A welded aluminium electronics housing on a snow plough needs a flat land round its open top, on which a lid seals. 200 of these lands are needed a year.

- The housing's walls are 2 mm thick and 360 × 300 mm outside. The land lies on their top edges, and its opening must not hide the contents.
- Gasket: a closed-cell foam ring, 9 mm wide and 6 mm thick, starting at the opening's edge. It should be squeezed to 4 mm.
- The lid is held by M4 screws in threaded posts, which are 7.1 mm across, 6 mm long and flush with the land's underside. They must stand outside the gasket, no more than 120 mm apart.
- Melt water drips on the lid, in frost and salt.
- Dealers open the lid now and then.

Foam leaks first at joints and corners, so the land is one unbroken frame, laser-cut from 2 mm 5052-H32. Flanges folded from the walls would meet in four mitres, just where the gasket turns. The alloy matches the walls it is welded to.

The opening is 356 × 296 mm, flush with the walls' inner faces. Outside, the frame measures 400 × 340 mm, so the land is 22 mm wide: 9 mm for the foam, then the posts, then 5 mm of edge.

Twelve 7.1 mm holes take the posts, at most 110 mm apart, and their edges stay 0.45 mm outside the gasket. No screw hole therefore opens into the sealed side. The 6 mm posts stand 4 mm above the 2 mm sheet, so the lid stops on them with the foam squeezed by a third, however hard the screws are turned.

The part in CadQuery (millimetres):

```python
"""Box rim."""

import cadquery as cq

SHEET = 2
STANDOFF_HOLE = {3: 4.2, 4: 7.1}
BOX = (360, 300, 92)
BOX_FLANGE = 20
BOX_SCREW_OUT = 11
BOX_SCREW_PITCH = 110


def grid(a, b, centre=(0, 0)):
    return [(centre[0] + i * a / 2, centre[1] + j * b / 2) for i in (-1, 1) for j in (-1, 1)]


BOX_SCREWS = [*grid(BOX[0] + 2 * BOX_SCREW_OUT, BOX_SCREW_PITCH), *(p for n in (1, 3) for p in grid(n * BOX_SCREW_PITCH, BOX[1] + 2 * BOX_SCREW_OUT))]
BOX_MOUTH, BOX_RIM = [size - 2 * SHEET for size in BOX[:2]], [size + 2 * BOX_FLANGE for size in BOX[:2]]

mouth = cq.Workplane("XY").rect(*BOX_MOUTH).extrude(SHEET).edges("|Z").fillet(3)

# one unbroken land for the gasket; the lid's posts stand outside it
rim = (
    cq.Workplane("XY")
    .rect(*BOX_RIM)
    .extrude(SHEET)
    .edges("|Z")
    .fillet(8)
    .cut(mouth)
    .faces(">Z")
    .workplane(origin=(0, 0, SHEET))
    .pushPoints(BOX_SCREWS)
    .hole(STANDOFF_HOLE[4])
)

result = rim
```
